Background: each wheel of a robot lawn mower turns on a fixed axle and has a motor inside. This cover closes the motor on the side toward the mower and turns with the wheel. Datum: wheel axis and the joint with the motor's housing; z runs toward the mower.

Requirements:
- Housing: 98 mm bore, free for 5 mm from the joint; four M4 threads, evenly spaced on radius 58; flange 126 mm across.
- Wheel screws, with 8 mm heads, sit on that flange midway between the M4 threads. They must come out with the cover in place.
- Ball bearing 15 × 28 × 7 from z −8.5 to −1.5, pushed toward the mower; 840 N radially in a kerb strike.
- Shaft seal 15 × 24 × 5 outside the bearing.
- Windings reach z −1.8 between radii 25 and 41.
- The fixed bracket begins at z 8.
- Hose-proof; 120,000 a year.

The bearing here has to line up with the one in the housing, so a spigot and not the screws locates the cover. It is 97.94 mm across and enters the 98 mm bore by 4.5 mm. A 2 mm groove in it holds an O-ring of 1.5 mm cord, squeezed by about a quarter.

I die-cast the cover in A380 and turn spigot, groove, bearing seat and seal seat in one chucking. The bearing's 28 mm bore steps down to 24 mm for the seal, and that step takes the push toward the mower. The seal goes in from the mower's side, where a sharp edge on the 24 mm bore can shave its rubber and let water past. So the bore opens there with a lead-in 1 mm long at 20°, which a back-boring tool cuts through the bore in the same chucking. The seal sits behind it, 1 mm inside the collar's end and 0.8 mm short of the bearing.

The web is 3 mm thick and set back 0.5 mm, which leaves 2.3 mm to the windings. The seal's collar ends at z 5.3, so 2.7 mm remain to the fixed bracket. Four holes on radius 58 take the cover's screws. Between them, four notches 9 mm wide leave the wheel screws' heads free, so a wheel changes without opening the motor.

CAD program (build123d, mm):

```python
"""Hub plate. The wheel screws' heads lie in its notches, on the housing's flange.

Here z runs away from the mower, and the joint with the housing lies at z -43.
"""

import math
from build123d import *

DRAFT = 1.5
FINE_DRAFT = 0.7
CLEAR = 4.6
STOCK = 0.4  # left on castings where they are machined
N7 = 0.008
WHEEL_SCREW_R = 58
HUB_JOINT = -43
HUB_BACK = -46
HUB_R = 52
HUB_FLANGE_R = 63
ROTOR_D = 98
HUB_BEARING = (15, 28, 7)  # ball bearing 6902
INNER_BEARING_Z = -41.5
HUB_SEAL, HUB_SEAL_Z = (15, 24, 5), -48.3  # shaft seal DIN 3760, and the end of its collar
SEAL_LEAD = (1, 20)  # length and angle of the lead-in at the collar's end; the seal sits behind it
SPIGOT_Z = -38.5
SCREW_NOTCH = 9
CUT = Mode.SUBTRACT


def lean(height, angle=DRAFT):
    """How far a drafted wall moves over that height."""
    return abs(height) * math.tan(math.radians(angle))


def polar(r, angle):
    return r * math.cos(math.radians(angle)), r * math.sin(math.radians(angle))


def oblong(u0, u1, v0, v1, r=0):
    return [(u0, v0, r), (u1, v0, r), (u1, v1, r), (u0, v1, r)]


def point(u, v, level, axis):
    if isinstance(axis, Plane):
        return axis.from_local_coords((u, v, level))
    return Vector({"x": (level, u, v), "y": (u, level, v), "z": (u, v, level)}[axis])


def sketch(points, level=0, axis="z", inset=0):
    """A face with rounded corners, square to the axis, its edges moved in by inset."""
    flat = [Vector(p[0], p[1]) for p in points]
    hand = math.copysign(1, sum(a.cross(b).Z for a, b in zip(flat, flat[1:] + flat[:1])))
    corners = []
    for k, p in enumerate(flat):
        a, b = (p - flat[k - 1]).normalized(), (flat[(k + 1) % len(flat)] - p).normalized()
        turn = math.atan2(a.cross(b).Z, a.dot(b))
        p = p + Vector(-a.Y - b.Y, a.X + b.X) * (hand * inset / (1 + a.dot(b)))
        if len(points[k]) > 2 and points[k][2]:
            r = max(points[k][2] - inset * hand * math.copysign(1, turn), 0.3)
            reach = r * math.tan(abs(turn) / 2)
            corners.append([p - a * reach, p + (b - a).normalized() * (r / math.cos(turn / 2) - r), p + b * reach])
        else:
            corners.append([p])
    corners = [[point(p.X, p.Y, level, axis) for p in c] for c in corners]
    edges = []
    for c, following in zip(corners, corners[1:] + corners[:1]):
        if len(c) == 3:
            edges.append(Edge.make_three_point_arc(*c))
        if (c[-1] - following[0]).length > 1e-5:
            edges.append(Edge.make_line(c[-1], following[0]))
    return Face(Wire(edges))


def levels(points, rows, axis="z", inset=0):
    """The sections of a drafted or bevelled body."""
    return [sketch(points, level, axis, own + inset) for level, own in rows]


def drafted(points, wide, narrow, axis="z", inset=0, angle=DRAFT):
    """Two sections: the outline at the level wide, and drawn in by the draft at narrow."""
    return levels(points, [(wide, 0), (narrow, lean(narrow - wide, angle))], axis, inset)


def section(profile):
    """Half a round piece's section, as rows (radius, z)."""
    return sketch(profile, 0, "y")


def spun(profile):
    return Solid.revolve(section(profile), 360, Axis.Z)


def rod(d, a, b):
    return Solid.make_cylinder(d / 2, abs(b - a), Plane((0, 0, min(a, b))))


def post(d, tip, root, angle=FINE_DRAFT):
    """A boss or pin of diameter d at its tip, thicker toward its root."""
    return spun([(0, tip), (d / 2, tip), (d / 2 + lean(root - tip, angle), root), (0, root)])


def spot(u, v, axis="z", level=0):
    """A place whose z runs along the axis."""
    return Plane(point(u, v, level, axis), x_dir=point(1, 0, 0, axis), z_dir=point(0, 0, 1, axis)).location


def spots(points, axis="z", level=0):
    return [spot(p[0], p[1], axis, level) for p in points]


def at(points, solid, axis="z"):
    """Copies of a round feature at those points."""
    return [solid.moved(place) for place in spots(points, axis)]


PLATE_SCREWS = [polar(WHEEL_SCREW_R, a) for a in range(0, 360, 90)]
WHEEL_SCREWS = [polar(WHEEL_SCREW_R, a) for a in range(45, 360, 90)]
SEAT_R = HUB_BEARING[1] / 2 - N7
PLATE_NOSE = INNER_BEARING_Z + HUB_BEARING[2]
PLATE_SEAT = [(SEAT_R + 0.5, PLATE_NOSE), (SEAT_R, PLATE_NOSE - 0.5), (SEAT_R, INNER_BEARING_Z), (HUB_SEAL[1] / 2, INNER_BEARING_Z), (HUB_SEAL[1] / 2, HUB_SEAL_Z + SEAL_LEAD[0]),
              (HUB_SEAL[1] / 2 + lean(*SEAL_LEAD), HUB_SEAL_Z)]
SPIGOT_R, RING_GROOVE = ROTOR_D / 2 - 0.03, (47.85, -42, 2)  # radius, foot and width of the O-ring's groove
cast = False

s = STOCK * cast
spigot = [(HUB_FLANGE_R - 0.1, HUB_JOINT + s), (SPIGOT_R + 0.5, HUB_JOINT + s), (SPIGOT_R + 0.3, SPIGOT_Z)] if cast else [(HUB_FLANGE_R - 0.1, HUB_JOINT),
        (SPIGOT_R, HUB_JOINT), (SPIGOT_R, SPIGOT_Z - 0.5), (SPIGOT_R - 0.5, SPIGOT_Z)]
seat = [(HUB_BEARING[1] / 2 - 0.3, PLATE_NOSE), (HUB_BEARING[1] / 2 - 0.6, INNER_BEARING_Z + s), (HUB_SEAL[1] / 2 - 0.3, INNER_BEARING_Z + s),
        (HUB_SEAL[1] / 2 - 0.6, HUB_SEAL_Z)] if cast else PLATE_SEAT
with BuildPart() as plate:
    revolve(section([(16.5, HUB_SEAL_Z), (18.5, HUB_BACK - 0.5), (HUB_R - 1, HUB_BACK - 0.5), (HUB_R - 0.5, HUB_BACK), (HUB_FLANGE_R, HUB_BACK), *spigot,
                     (45, SPIGOT_Z), (44.7, HUB_JOINT - 0.5, 1), (17.5, HUB_JOINT - 0.5, 1), (17, PLATE_NOSE), *seat]))
    add(at(PLATE_SCREWS, post(CLEAR, HUB_BACK, HUB_JOINT + 1, 2)), mode=CUT)
    notch = oblong(WHEEL_SCREW_R - SCREW_NOTCH / 2, HUB_FLANGE_R + SCREW_NOTCH, -SCREW_NOTCH / 2, SCREW_NOTCH / 2, SCREW_NOTCH / 2 - 0.5)
    with PolarLocations(0, len(WHEEL_SCREWS), 45):
        add(Solid.make_loft([face.outer_wire() for face in drafted(notch, HUB_JOINT + 1, HUB_BACK, angle=2)], True), mode=CUT)
    if not cast:
        add(rod(2 * SPIGOT_R + 2, RING_GROOVE[1], RING_GROOVE[1] + RING_GROOVE[2]) - rod(2 * RING_GROOVE[0], -50, 0), mode=CUT)

result = plate.part
```
